The mouth of a vacuum chamber is 4000 wide and 4500 high, with its corners cut by 450. Round it runs a sealing flange of eight segments. Design the straight segment that lies above the mouth, and again below it. Sizes count from its inner edge, which is flush with the inside of the chamber's wall.

- The 15 thick wall meets its back, 60 mm behind the seal plane.
- Corner segments join it 1450 to either side of its middle.
- Clamp brackets sit against its back and its outer edge, 290 out.
- Two FKM cords of 16 mm run along it at 70 and 150, unbroken round the whole ring. They are squeezed by 15 to 20% when the door's flat flange lies metal to metal, and must stay in place with the door away.
- The space between the cords is pumped through the segments at the mouth's sides.
- The air presses the door on the ring with at least 1.8 MN.
- Yearly need: two.

Two a year justify no forging, so this is a bar milled from thick 304L plate: 2900 long, 290 wide and 60 thick. The wall it is welded to is part of the vacuum vessel, and stainless needs no coating there.

Welding eight segments into a ring pulls them out of plane. The seal face therefore keeps its stock, and the face and grooves are cut on the welded shell. The grooves' floors then run across the joints without a step.

Each cord groove is 13 deep, which squeezes a 16 cord by 3, or 19%. It is a dovetail, 22 wide at the floor and 15.5 at the mouth, so the cord can't fall out when the door leaves. Its section of 244 mm² holds the cord's 201 mm² with room for the rubber to spread.

Midway between the cords, at 110, a channel 10 wide and 4 deep leads the gas along to the pumped outlet. Only the air side is painted.

The model, in CadQuery:

```python
"""Shell flange head."""

import math
import cadquery as cq

HALF_W = 2000
CORNER = 450
FLAT_W = HALF_W - CORNER
FLANGE_W, FLANGE_T, FLANGE_STUB = 290, 60, 100
CORD_AT = (70, 150)
GROOVE_W = 22
GROOVE_DEEP = 13
GROOVE_MOUTH = GROOVE_W - 2 * GROOVE_DEEP / math.tan(math.radians(76))
GAP_AT, GAP_W, GAP_DEEP = 110, 10, 4  # pumped channel between the cords

GROOVES = [(o, GROOVE_W, GROOVE_MOUTH, GROOVE_DEEP) for o in CORD_AT] + [(GAP_AT, GAP_W, GAP_W, GAP_DEEP)]


def flange_bar(half, grooves=()):
    bar = cq.Workplane("XY").box(FLANGE_W, 2 * (half - FLANGE_STUB), FLANGE_T, centered=(False, True, False))
    for o, floor, mouth, deep in grooves:
        groove = (
            cq.Workplane("XZ", origin=(o, 0, FLANGE_T))
            .polyline([(floor / 2, -deep), (mouth / 2, 0), (-mouth / 2, 0), (-floor / 2, -deep)])
            .close()
            .extrude(half, both=True)
        )
        bar = bar.cut(groove)
    return bar


def make_shell_flange_head():
    return flange_bar(FLAT_W, GROOVES)


result = make_shell_flange_head()
```
